Each end of a mower's bumper needs a tie to the chassis that steadies the bar but does not hold it back when it is pushed in by 16 mm. The bumper's screw is the datum; the chassis' screw lies 51.7 mm away at the same height. Both screw seats face downward, and steel sleeves 6 mm across and 6 mm long go round the 4.2 mm screws. The tie leaves the bumper through a notch 9.5 mm wide, which reaches no higher than the seats; above it the bar's back wall is whole, and its outer face runs askew to the tie, 7 mm from the datum at one edge of the notch and 12 mm at the other. Only beyond that face, toward the chassis, are there 17 mm of free height over the seats. The springs that return the bumper start at about 7 N each, so the tie should add only a few newtons. It works outdoors; 4,000 are needed a year.

A straight rubber strap between the screws would resist lengthwise until it buckled, to no certain side. The link is therefore an arch, which closes mainly by bending.

EPDM stands weather and repeated bending. It is pressed in one piece, 9 mm wide to pass the notch. Two tabs, 6 mm thick like the sleeves are long, hold the eyes; the screws clamp the sleeves and not the rubber. The eyes are 5.6 mm, so they grip the 6 mm sleeves.

Between the tabs stands an arch 32 mm long, with legs of about 4 mm and a roof of 6 mm that rises 8 mm over the seats. The legs also run on 16 mm below the tabs. As the arch closes, their feet approach each other faster than the eyes do. The force near the end of the 16 mm stroke must therefore be tested. The legs' tops lean apart meanwhile. The arch starts 13.5 mm from the datum, at one edge only 1.5 mm from the bar's back wall, and its top lies 11 mm over the middle of the tabs, so a lean of 8° brings it to the wall (11 × sin 8° = 1.5 mm). The test must therefore be made with the link in place between bumper and chassis, and must also show whether it chafes there.

CAD program (FreeCAD, mm):

```python
"""Bumper link. From the bumper's eye on the z axis to the chassis' eye on +x; an arch, so that it gives to a few newtons. Heights are over the ground: the screw seats lie at z = 160."""

import math
import FreeCAD as App
import Part
from FreeCAD import Vector

SHUT_OFF = 3.0  # lean of the edges along which cavity and core meet
LINK_EYES, LINK_Z, LINK_TAB, LINK_W = [(-425, 171), (-375, 184)], (138.0, 168.0), (154.0, 160.0), 9.0
LINK_MIDDLE, LINK_BODY, LINK_LEG, LINK_ROOF, LINK_SLEEVE = 29.5, 32.0, 4.0, 6.0, 6.0  # legs, roof and sleeves


def tan(degrees):
    return math.tan(math.radians(degrees))


LINK_L = math.dist(*LINK_EYES)


def link_tab():
    r, z = LINK_W / 2, LINK_TAB[0]
    edges = [
        Part.LineSegment(Vector(0, -r, z), Vector(LINK_L, -r, z)).toShape(),
        Part.Arc(Vector(LINK_L, -r, z), Vector(LINK_L + r, 0, z), Vector(LINK_L, r, z)).toShape(),
        Part.LineSegment(Vector(LINK_L, r, z), Vector(0, r, z)).toShape(),
        Part.Arc(Vector(0, r, z), Vector(-r, 0, z), Vector(0, -r, z)).toShape(),
    ]
    return Part.Face(Part.Wire(edges)).extrude(Vector(0, 0, LINK_TAB[1] - LINK_TAB[0]))


def link_body():
    height = LINK_Z[1] - LINK_Z[0]
    body = Part.makeBox(LINK_BODY, LINK_W, height, Vector(LINK_MIDDLE - LINK_BODY / 2, -LINK_W / 2, LINK_Z[0]))
    body = body.makeFillet(1, [e for e in body.Edges if e.BoundBox.ZLength > height / 2])
    for y in (-LINK_W / 2, LINK_W / 2):
        body = body.cut(Part.makeCylinder(1.4, height, Vector(35, y, LINK_Z[0])))
    return body


def link_arch():
    z0, z1 = LINK_Z[0], LINK_Z[1] - LINK_ROOF
    width = LINK_W + 6
    foot = LINK_BODY / 2 - LINK_LEG + 0.8
    top = foot - (z1 - z0) * tan(SHUT_OFF)
    points = [(-foot, z0), (foot, z0), (top, z1), (-top, z1), (-foot, z0)]
    profile = Part.makePolygon([Vector(LINK_MIDDLE + x, -width / 2, z) for x, z in points])
    return Part.Face(profile).extrude(Vector(0, width, 0))


link = link_tab().fuse(link_body()).removeSplitter()
link = link.cut(link_arch())
for x in (0, LINK_L):
    link = link.cut(Part.makeCylinder(LINK_SLEEVE / 2 - 0.2, LINK_Z[1] - LINK_Z[0], Vector(x, 0, LINK_Z[0])))

result = link
Part.show(result)
```
